Background: a connector box with circuit boards is screwed to the iron foot of a robot, in a room with dust, hair and wet floors. The joint between them needs a seal. Sizes in mm, z up from the floor, y from the middle.

- Box rim: y = ±138, z = 6 to 182, with the upper corners cut from (±138, 160) to (±117, 182). Its opening is y = ±115, z = 15 to 172.
- Opening in the foot: y = ±112, z = 12 to 160.
- Four M6 screws at y = ±129, z = 18 and 150, each in a steel spacer 11 across that holds the faces 3.5 apart.
- The foot's face is as cast, and the box's is milled.
- The box is opened for service.
- Yearly need: 48.

The gap is fixed at 3.5 mm by the spacers, so the seal must be soft enough to fill it without lifting the box off them. I take closed-cell foam 5 mm thick, which is squeezed by 30%. Closed cells don't draw in water from a wet floor.

It is laser-cut from sheet in one piece, so there are no joints at the corners. The outside follows the box rim and the inside its opening. That gives a band 23 mm wide at the sides, with 11 mm holes in which the spacers stand, and 9 mm along the bottom. There only 6 mm bears on the iron, because the foot's opening starts at z = 12. This is the narrowest place, and the one to look at when the box is opened.

The model, in OpenSCAD:

```openscad
// Box gasket, drawn flat: x is the y of the brief, y is its height z above the floor, and the thickness runs along z.

$fn = 96;

BLOCK_Z = 182;
BOX_WALL = 6;
BOX_GASKET = 5;
SPACER_D = 11;
BOX_SCREWS = [for (y = [-129, 129], z = [18, 150]) [y, z]];

BOX_RIM = [[-138, 6], [138, 6], [138, 160], [117, BLOCK_Z], [-117, BLOCK_Z], [-138, 160]];
BOX_BODY = [[-121, 9], [121, 9], [121, 158], [104, 178], [-104, 178], [-121, 158]];

module gasket() {
    linear_extrude(height = BOX_GASKET)
        difference() {
            polygon(BOX_RIM);
            offset(delta = -BOX_WALL)
                polygon(BOX_BODY);
            for (p = BOX_SCREWS)
                translate(p)
                    circle(d = SPACER_D);
        }
}

gasket();
```
